Under each rear rotor of a crop drone hangs a spray atomiser, in a slim two-part housing. This is the half that receives the screws; 40,000 a year.

Heights run down the rotor axis from the motor's mounting face, and the halves meet on the plane through that axis and the atomiser's. A fixed tube, 22 mm in diameter, comes down to 122, with a groove 19.6 mm across from 112 to 116. Near the axis the turning rotor ends at 92; its blades dip to 97, some 200 mm out. A 10 mm hose and a lead leave the tube's bore for the atomiser, whose axis is parallel and 50 mm toward the arm's hinge. The atomiser is 46 mm across and 215 g, with its top at 274 and its disc near 330. Centred at 282 it has a groove 2.2 mm wide, 38 mm across with flats 34 mm apart. From 316 to 326 it narrows to a round neck of 38 mm, which passes through the housing's end.

The housing must set in any direction round the tube and come off for service. It meets spray, rain and rotor wash.

It must grip a round tube at any angle yet never drop, so the top is a split collar. Screws in two ears at height 106 draw the halves together; a 0.3 mm gap along the collar makes sure that they close on the tube and not on each other. A bead in the tube's groove carries the weight even if the grip slackens.

I mould it in PA6-GF30, which is stiff enough to keep the clamp tight, with walls 2 mm thick measured level; square to the skin that leaves about 1.6 mm where the shell leans most. The shell runs from 96, clear of the rotor, to 324. It is slim at the neck, then leans and swells to about 80 mm long in plan to clear the hose's bend and the atomiser.

A 1.4 mm rib at 282 fits the atomiser's groove, and its flats stop the unit from turning. This half carries posts with 2.45 mm holes for tapping screws: two at the ears and two at 254, on either side of the atomiser's axis.

The model, in CadQuery:

```python
"""Nozzle housing."""

import math
import cadquery as cq


def tan(a):
    return math.tan(math.radians(a))


SIDES = (1, -1)
SHUT_DRAFT = 3  # of open ends and steps, where a mould's halves shut on each other
STALK_D = 22
STALK_GROOVE = (19.6, 112, 116)
LANCE_NECK = [(94, 0, 14, 14), (108, 0, 14, 14)]
LANCE = [*LANCE_NECK, (130, -1, 15, 14), (158, -8, 21, 17), (186, -19, 29, 22), (214, -29, 36, 26), (242, -37, 40, 29), (270, -44, 40, 30), (298, -49, 36, 29), (326, -50, 27, 26)]
LANCE_WALL, LANCE_GRIP, LANCE_SLIT, NOZZLE_FLATS = 2, 118, 0.3, 34
EAR_SCREWS = [(s * 18.5, 106) for s in SIDES]
LANCE_SCREWS = [(-66, 254), (-14, 254)]
NOZZLE_X = -50
NOZZLE_Z = 274
NOZZLE_WAIST = 38
NOZZLE_RIB = 8


def slab(z0, z1, draft):
    """A block across the lance, from z0 to z1 at the seam, narrowing by its draft."""
    inset = 50 * tan(draft)
    return (
        cq.Workplane("YZ", origin=(-150, 0, 0))
        .polyline([(0, z0), (-50, z0 + inset), (-50, z1 - inset), (0, z1)])
        .close()
        .extrude(200)
    )


def pegs(spots, d, z0, z1, draft):
    """Rounds of d at z0 from the seam, narrowing toward z1 by their draft."""
    high = z1 - z0
    peg = cq.Solid.makeCone(d / 2, d / 2 - high * tan(draft), high)
    return (
        cq.Workplane("XZ")
        .workplane(offset=z0)
        .pushPoints(spots)
        .eachpoint(lambda loc: peg.moved(loc), True)
    )


WELL_FLOOR = 3


def half_shell(outer, room, screws):
    """One half of a split housing, with the posts for the tapping screws."""
    posts = pegs(screws, 6, 0, 50, -0.6)
    holes = room.intersect(pegs(screws, 2.45, 0, 18, 0.5))
    return outer.cut(room.cut(posts)).cut(holes)


def lance_ends(rows):
    return rows[0][0] + 2, rows[-1][0] - 2


def lance_body(rows, inset):
    """Lofted through half ellipses, whose centres lie just past the seam for draft."""
    top, end = lance_ends(rows)
    wires = []
    for z, x, long, wide in rows:
        arc = cq.Edge.makeEllipse(
            long - inset,
            wide - inset,
            pnt=cq.Vector(x, 0.6, z),
            dir=cq.Vector(0, 0, -1),
            xdir=cq.Vector(1, 0, 0),
            angle1=-20,
            angle2=200,
        )
        chord = cq.Edge.makeLine(arc.endPoint(), arc.startPoint())
        wires.append(cq.Wire.assembleEdges([arc, chord]))
    skin = cq.Workplane(obj=cq.Solid.makeLoft(wires))
    return skin.intersect(slab(LANCE_GRIP if inset else top, end - inset, SHUT_DRAFT))


def nozzle_waist(play=0):
    base = cq.Workplane("XY", origin=(NOZZLE_X, 0, NOZZLE_Z + NOZZLE_RIB - 2))
    flats = base.rect(60, NOZZLE_FLATS + play).extrude(4)
    return base.circle((NOZZLE_WAIST + play) / 2).extrude(4).intersect(flats)


def past_seam():
    """The other half's side of the seam, which opens to a slit along the collar."""
    slit = -LANCE_SLIT / 2
    return (
        cq.Workplane("YZ", origin=(-200, 0, 0))
        .polyline([(slit, 0), (slit, LANCE_GRIP + 2), (0, LANCE_GRIP + 20), (0, 400), (90, 400), (90, 0)])
        .close()
        .extrude(300)
    )


(top, end), (ear, ear_z), (_, z0, z1), grip = lance_ends(LANCE), EAR_SCREWS[0], STALK_GROOVE, STALK_D / 2
outer, room = lance_body(LANCE, 0), lance_body(LANCE, LANCE_WALL)
room = room.cut(slab(NOZZLE_Z + NOZZLE_RIB - 0.7, NOZZLE_Z + NOZZLE_RIB + 0.7, -0.6))
half = half_shell(outer, room, LANCE_SCREWS)

ears = (
    cq.Workplane("XZ", origin=(0, 0, ear_z))
    .placeSketch(cq.Sketch().rect(2 * ear + 9, 9).vertices().fillet(4))
    .extrude(WELL_FLOOR, taper=2)
)
half = (
    half.union(ears)
    .union(pegs(EAR_SCREWS, 6.4, WELL_FLOOR, 7.5, 2))
    .cut(pegs(EAR_SCREWS, 2.45, 0, 7.5, 0.5))
)

stalk = (
    cq.Workplane("XZ")
    .polyline([(0, top - 1), (grip, top - 1), (grip, z0 + 0.1), (grip - 1, z0 + 1.1), (grip - 1, z1 - 1.1), (grip, z1 - 0.1), (grip, LANCE_GRIP + 1), (0, LANCE_GRIP + 1)])
    .close()
    .revolve(360, (0, 0, 0), (0, 1, 0))
)
mouth = cq.Workplane("XY", origin=(NOZZLE_X, 0, end - 6)).circle((NOZZLE_WAIST + 0.1) / 2).extrude(7)

result = half.cut(stalk).cut(nozzle_waist(0.1)).cut(mouth).cut(past_seam())
```
